A belt drive on the side of a robot's upper arm needs an enclosure against dust, oil mist and fingers. Coordinates are in mm from the arm's lower joint axis, y along the arm; z counts from its middle plane.

- Mounting face: flat, at z = 80, bounded by arcs (x, y, radius; minus is hollow) (0, 295, 49), (−60, 153, 37.5), (−35, 112, 44.5), (−8, 100, 30.5), (133, 172, −121.5).
- Eight M3 threads, 9 deep: (13.2, 338.1), (43.1, 281.8), (9, 196), (16, 110), (−17, 73.5), (−72, 98), (−70, 224), (−43.6, 306.5).
- Inside: a 37 mm pulley up to z = 93.3 at (0, 295); a 43 mm pulley up to 94.5 at (−41, 143), whose 14 mm shaft ends at 96.
- A foam seal works at a 1 mm gap.
- The shoulder turns below: stay at least 66 from the lower axis.
- Loads: handling and light knocks only.
- Yearly need: 500.

The motor shaft, which ends at z = 96, sets the height. With the roof at z = 100 and a 2.8 mm wall, the inside is at 97.2 and clears the shaft by 1.2 mm.

ABS, injection moulded, gives a light shell that follows the curved cheek. The side walls have 1.1° of draft. Everything else also opens along z, so two mould halves are enough.

Above the upper pulley the roof falls gently, by 0.14 mm per mm, and still clears it by about 1 mm. Two steeper facets shape the lower end. The nearest wall is almost 70 mm from the lower axis, outside the shoulder's path.

Eight notches in the rim take the screw heads, 8.5 mm above the link. M3 x 16 screws reach 7.5 mm into the metal. A pad under each notch touches the link and holds the rim 1 mm away from it, which squeezes the seal evenly along this long outline.

The part in FreeCAD (millimetres):

```python
"""Upper arm cover."""

import math
import FreeCAD as App
import Part
from FreeCAD import Vector

L2 = 295
DRAFT = math.tan(math.radians(1.1))  # draft of the moulded walls
COVER_WALL = 2.8
NOTCH_R = 3.4
NOTCH_WALL = 2.2
GASKET = 1
DEEP_GRIP = 8.5
BOSS_CORE = (4.6, 4.7)
CLEAR = {3: 3.4, 4: 4.5, 5: 5.5, 6: 6.6, 8: 9}
CHEEK = [(0, L2, 50.5), (-60, 153, 39), (-35, 112, 46), (-8, 100, 32), (133, 172, -120)]
UPPER_SEAM = 80
UPPER_TOP = 100
UPPER_FACETS = [((50, 294), (-50, 294), 0.14), ((-89, 157), (-24, 106), 0.24), ((-24, 106), (10, 156), 0.24)]
UPPER_SCREWS = [(13.2, 338.1, 73), (43.1, 281.8, -17), (9, 196, -11), (16, 110, 20), (-17, 73.5, -86), (-72, 98, 201), (-70, 224, 163), (-43.6, 306.5, 165)]


def tangents(circles, inset=0.0, z=0.0):
    """Start, middle and end of each arc of an outline."""
    discs = [(Vector(x, y, z), r - inset) for x, y, r in circles]
    normals = [math.atan2((b - a).y, (b - a).x) - math.acos((ra - rb) / (b - a).Length) for (a, ra), (b, rb) in zip(discs, discs[1:] + discs[:1])]
    arcs = []
    for k, (centre, r) in enumerate(discs):
        start, end = normals[k - 1], normals[k]
        sweep = (end - start) % math.tau if r > 0 else -((start - end) % math.tau)
        arcs.append([centre + Vector(math.cos(t), math.sin(t), 0) * r for t in (start, start + sweep / 2, end)])
    return arcs


def outline(circles, inset=0.0, z=0.0):
    arcs = tangents(circles, inset, z)
    edges = []
    for arc, following in zip(arcs, arcs[1:] + arcs[:1]):
        edges.append(Part.Arc(*arc).toShape())
        edges.append(Part.makeLine(arc[2], following[0]))
    return Part.Wire(edges)


def drafted(circles, z0, z1, inset=0.0, draft=DRAFT):
    """An outline drawn out along z, with draft away from z = 0."""
    return Part.makeLoft([outline(circles, inset + abs(z) * draft, z) for z in (z0, z1)], True, True)


def rod(d, z0, z1, at):
    return Part.makeCylinder(d / 2, z1 - z0, Vector(0, 0, z0)).transformed(at.toMatrix())


def peg(d, z0, z1, at):
    """A moulded boss, or the core in one: d across at its tip z1, and wider toward its root."""
    height = abs(z1 - z0)
    cone = Part.makeCone(d / 2 + height * 2 * DRAFT, d / 2, height, Vector(0, 0, z0), Vector(0, 0, z1 - z0))
    return cone.transformed(at.toMatrix())


def above_facet(a, b, slope, z, wall):
    """The space over a plane through the line from a to b at height z, which falls away to the line's right."""
    along = (Vector(*b) - Vector(*a)).normalize()
    normal = Vector(along.y * slope, -along.x * slope, 1).normalize()
    return Part.makeCylinder(600, 200, Vector(a[0], a[1], z) - normal * wall, normal)


def faces_up(face):
    u0, u1, v0, v1 = face.ParameterRange
    return face.normalAt((u0 + u1) / 2, (v0 + v1) / 2).z > 0.5


def top_edges(solid, shared):
    tops = [f for f in solid.Faces if faces_up(f)]
    return [e for e in solid.Edges if sum(any(e.isSame(k) for k in f.Edges) for f in tops) == shared]


def faceted(circles, seam, top, facets, edge, wall=0.0):
    """A cover's body: drafted walls under a roof of flat facets. With a wall, the room inside it."""
    walls = drafted(circles, max(seam - 15, 0), top + 5, wall)
    box = walls.BoundBox
    roof = Part.makeBox(box.XLength + 16, box.YLength + 16, top - wall + 50, Vector(box.XMin - 8, box.YMin - 8, -50))
    for a, b, slope in facets:
        roof = roof.cut(above_facet(a, b, slope, top, wall))
    roof = roof.Solids[0]
    roof = roof.makeFillet(12 - wall, top_edges(roof, 2))
    body = roof.common(walls).Solids[0]
    return body.makeFillet(edge - wall, top_edges(body, 1))


def screw_places(screws):
    return [App.Placement(Vector(x, y, 0), App.Rotation(Vector(0, 0, 1), angle)) for x, y, angle in screws]


def slot(r, z0, at):
    shape = drafted([(0, 0, r), (14, 0, r)], 0, 40, 0, -DRAFT)
    return shape.translated(Vector(0, 0, z0)).transformed(at.toMatrix())


def notched(outside, room, screws, seam, grip):
    """A shell with a notch in its rim for each screw head. Under each a pad stands on the link, and sets the gasket's gap."""
    places, rim, floor = screw_places(screws), seam + GASKET, seam + grip
    cover = outside.cut(room.cut([slot(NOTCH_R + NOTCH_WALL, seam - 2, p) for p in places]))
    cover = cover.cut(Part.makeBox(1000, 1000, rim, Vector(-500, -300, 0)))
    cover = cover.fuse([peg(2 * NOTCH_R, rim, seam, p) for p in places]).removeSplitter()
    cover = cover.cut([slot(NOTCH_R, floor, p) for p in places])
    cover = cover.cut([rod(CLEAR[3], seam - 1, floor + 1, p) for p in places])
    cover = cover.cut([peg(BOSS_CORE[0], seam - 1, rim + BOSS_CORE[1], p) for p in places])  # tall bosses are cored from the rim
    return cover.removeSplitter()


def make_upper_arm_cover():
    outside, room = (faceted(CHEEK, UPPER_SEAM, UPPER_TOP, UPPER_FACETS, 4.5, wall) for wall in (0, COVER_WALL))
    return notched(outside, room, UPPER_SCREWS, UPPER_SEAM, DEEP_GRIP)


result = make_upper_arm_cover()
Part.show(result)
```
